- Grounds a drive tray to the steel wall of its bay as the tray slides in.
- Datum: the outer face of a stainless strip on the tray's side. The bay's wall is 2.6 mm from it.
- A plastic rail, 2.2 thick, lies on the strip. It has a window 12 long and 4.7 high, and round it, on the strip's side, a recess 18.6 long, 4.7 high and 0.23 deep.
- The tray slides lengthwise both ways, so nothing may catch on the bay's edge.
- Contact force of a few newtons; four of them drag on one hand's push.
- No welding or soldering.
- 800,000 a year, at four a tray.

An arch that reaches through the window from behind needs no fastening: rail and strip trap its feet. It is 17 mm long, so each foot reaches 2.5 mm past the window. The recess leaves 0.8 at each end, for the feet to spread as the arch is pressed flat.

The crown stands 3.2 high, 1.0 proud of the rail, and the wall presses it in by 0.6. I estimate 3 N for that, still to be tested. Both flanks slope, so the contact rides over the bay's edge in either direction.

The material is hard 301 spring strip, only 0.08 thick, so that such a short arch can give 0.6 without setting. Bend radii are 0.8 at the feet and 1.6 at the crown, ten times the thickness or more. The feet's ends curl up slightly, which keeps them tight in the recess. A fast progressive die suits 800,000 a year.

The model, in FreeCAD:

```python
"""Side contact. An arch that grounds the tray to its bay, with 3 N when pressed in 0.6. Its feet slide between the tray's stainless strip and the rail."""

import math

import FreeCAD as App
import Part
from FreeCAD import Vector

CONTACT_L = 17
CONTACT_W = 4.4
CONTACT_T = 0.08
CONTACT_H = 3.2
CONTACT_WINDOW = 12


def bent(points, t, r):
    """The section of a strip t thick along a middle line, with bends of inside radius r (one for each)."""
    edges = []
    # up one side of the strip and back along the other
    for line, radii in ((points, r), (points[::-1], r[::-1])):
        p = [Vector(x, 0, z) for x, z in line]
        along = [(b - a).normalize() for a, b in zip(p, p[1:])]
        out = [Vector(-u.z, 0, u.x) * (t / 2) for u in along]

        # across the end of the strip
        start = p[0] + out[0]
        edges.append(Part.LineSegment(p[0] - out[0], start).toShape())
        for i, radius in enumerate(radii):
            angle = along[i].getAngle(along[i + 1])
            trim = (radius + t / 2) * math.tan(angle / 2)
            a = p[i + 1] - along[i] * trim + out[i]
            b = p[i + 1] + along[i + 1] * trim + out[i + 1]
            # the arc rises from its chord towards the corner
            rise = (b - a).Length / 2 * math.tan(angle / 4)
            middle = (a + b) * 0.5 + (along[i] - along[i + 1]).normalize() * rise
            edges.append(Part.LineSegment(start, a).toShape())
            edges.append(Part.Arc(a, middle, b).toShape())
            start = b
        edges.append(Part.LineSegment(start, p[-1] + out[-1]).toShape())
    return Part.Face(Part.Wire(edges))


h = CONTACT_T / 2
half = [(2.2, CONTACT_H - h), (CONTACT_WINDOW / 2 - 1.1, h - 0.04), (CONTACT_L / 2, h + 0.3)]
section = bent([(-x, z) for x, z in half[::-1]] + half, CONTACT_T, (0.8, 1.6, 1.6, 0.8))
contact = section.translated(Vector(0, -CONTACT_W / 2, 0)).extrude(Vector(0, CONTACT_W, 0))

result = contact
Part.show(result)
```
